A roof plate full of antennas lies on two tubes of a rover's camera guard. It is to be screwed down without drilling the tubes.

Datum: tube axis; x toward the middle of the roof, z up.

- The tube is 25 mm round 6061, level and straight here.
- The roof plate is 5 mm thick and rests on the tube's crown at z 12.5. It has a hole for an M6 screw at x 29.
- The screw goes in from above, and no nut can be held below.
- Someone hauling on the roof may lift one corner with 500 N.
- Outdoors, with vibration. Four per rover, 40 a year.

A short tongue on the tube's inner side, level with its crown, carries the thread and supports the plate.

I make it 6 mm thick, one diameter of thread for the M6 screw. Its lower edge then meets the tube 10.7 mm from the axis, 18.3 mm from the screw. The round of the tube leaves an open groove above that edge, so the weld can lie below the crown and the roof plate still sits flat.

Lifting gives 500 × 18.3 = 9.2 N m at the weld. Over a width of 30 mm that is 51 MPa. A 4 mm tongue would see over 110 MPa, beyond what welded 6061 takes. Lifting pulls hardest at the lower edge, which is the root of the groove, and 2 mm left unfused there would be as bad as the 4 mm tongue. So a second bead must run along the underside, where tongue and tube meet.

The tongue runs 12 mm past the screw, 30.3 mm in all. It is laser-cut from 6061-T6, then drilled, tapped and painted after welding.

CAD program (OpenSCAD, mm):

```openscad
// Roof tab, the tongue. The origin is on the screw's axis, at mid-thickness;
// x points toward the tube, z up. ROOF_X and ROOF_BOLTS are measured from the
// middle of the roof.

$fn = 96;

function grid(x, y) = [[x, y], [-x, y], [-x, -y], [x, -y]];

CAGE = 25;
ROOF_X = 385;
ROOF_BOLTS = grid(356, 212);
TAB_T = 6;
eps = 0.01;

module rectangle(x, y, r, centre = [0, 0]) {
    translate(centre)
        offset(r = r)
            square([x - 2 * r, y - 2 * r], center = true);
}

reach = ROOF_X - ROOF_BOLTS[0][0] - sqrt(pow(CAGE / 2, 2) - pow(CAGE / 2 - TAB_T, 2));

difference() {
    linear_extrude(TAB_T, center = true)
        rectangle(reach + 12, 30, 2, [(reach - 12) / 2, 0]);
    cylinder(d = 6, h = TAB_T + 2 * eps, center = true);
}
```
